Elastic ties hold a canopy's roof cloth to its eave rails, but the roof itself may not be pierced; this piece links the two. Take the rail's axis as datum. The line where the piece joins the underside of the roof is 131.6 mm from it, and there the roof lies at 22 degrees to the line of pull. The rail is 50.8 mm in diameter, and 2,675 mm of it is free between sockets. The ties are 200 mm loops of doubled 4 mm cord and go on by hand. They pass through 12 mm eyelets, which need a 12.6 mm hole and have a 21.5 mm rim. Allow 90 N for each of six ties in a gust. One piece serves each bay on each side, 240,000 a year, cut on a 3 m table and used outdoors.

The roof may not be pierced, so the strap is welded on. It is cut from coated polyethylene weave, 0.25 mm thick. It hangs 70 mm from the weld line toward the rail and ends about 36 mm short of the rail's surface, which leaves room for a hand and the cord. A 20 mm allowance, turned 22 degrees, lies flat against the roof for the weld, so the strap itself points straight along the pull.

Single cloth could tear at an eyelet. The free edge is therefore folded back 60 mm, and the six 12.6 mm holes go through both plies, 30 mm from the fold. That leaves 19 mm of cloth beyond each rim.

The holes are 520 mm apart, so the outer ones are 1,300 mm from the middle. The free rail reaches 1,337 mm, so every tie wraps the rail and not a socket. The strap is 2,760 mm long, which leaves 80 mm beyond the last holes and fits the table.

CAD program (CadQuery, mm):

```python
"""Eyelet strap. The rail's axis is the y axis."""

from math import atan2, cos, degrees, hypot, radians, sin, tan
import cadquery as cq

SOCKET_D = 53.975
PITCH = 30  # at this pitch the eaves and the ridge take the same elbow
BEND_R = 170
CLOTH = 0.25
SEAM = 20
HEM_R = CLOTH  # hems are welded flat; they are drawn a little open, as folded
STRAP_L, STRAP_W, STRAP_R = 2760, 70, 10  # eyelet strap, one for each eave rail of a bay
STRAP_HEM = 60  # it is folded double under the eyelets
STRAP_UP = 135  # it leaves the roof this far uphill of the eave corner
TIES, TIE_STEP, EYELET_IN = 6, 520, 30
EYELET_PUNCH = 12.6
SOCKET_R = SOCKET_D / 2
SIN = sin(radians(PITCH))
COS = cos(radians(PITCH))
CROWN = 1 / COS - 1  # from a corner to the middle of its bend, for a radius of 1
RAIL_DROP = BEND_R * CROWN  # from the corner to the rail
STRAP_RUN, STRAP_FALL = STRAP_UP - RAIL_DROP * SIN, SOCKET_R - CLOTH / 2 + RAIL_DROP * COS
STRAP_DIP = degrees(atan2(STRAP_FALL, STRAP_RUN))  # the ties pull the strap straight toward the rail
STRAP_ROOT = hypot(STRAP_RUN, STRAP_FALL)
EYELET_X = STRAP_ROOT - STRAP_W + EYELET_IN  # from the rail's axis
TIE_YS = [(n - (TIES - 1) / 2) * TIE_STEP for n in range(TIES)]

edge = STRAP_ROOT - STRAP_W  # where the hem folds under
top, bottom = CLOTH / 2, -CLOTH / 2
hem_top = bottom - 2 * HEM_R
hem_bottom = hem_top - CLOTH
fold_z = bottom - HEM_R
setback = (STRAP_R + CLOTH / 2) * tan(radians(STRAP_DIP / 2))  # from the corner to its bend


def bend_point(radius, angle, along=0):
    """A point on the bend at the root, or further along the tangent there."""
    a = radians(angle)
    return (
        STRAP_ROOT - setback + radius * sin(a) + along * cos(a),
        bottom - STRAP_R + radius * cos(a) - along * sin(a),
    )


outer_r = STRAP_R + CLOTH
strap = (
    cq.Workplane("XZ")
    .moveTo(edge + STRAP_HEM, hem_bottom)
    .lineTo(edge, hem_bottom)
    .threePointArc((edge - HEM_R - CLOTH, fold_z), (edge, top))
    .lineTo(*bend_point(outer_r, 0))
    .threePointArc(bend_point(outer_r, STRAP_DIP / 2), bend_point(outer_r, STRAP_DIP))
    .lineTo(*bend_point(outer_r, STRAP_DIP, SEAM - setback))
    .lineTo(*bend_point(STRAP_R, STRAP_DIP, SEAM - setback))
    .lineTo(*bend_point(STRAP_R, STRAP_DIP))
    .threePointArc(bend_point(STRAP_R, STRAP_DIP / 2), bend_point(STRAP_R, 0))
    .lineTo(edge, bottom)
    .threePointArc((edge - HEM_R, fold_z), (edge, hem_top))
    .lineTo(edge + STRAP_HEM, hem_top)
    .close()
    .extrude(STRAP_L / 2, both=True)
)

eyelets = (
    cq.Workplane("XY")
    .pushPoints([(EYELET_X, y) for y in TIE_YS])
    .circle(EYELET_PUNCH / 2)
    .extrude(5, both=True)
)

result = strap.cut(eyelets)
```
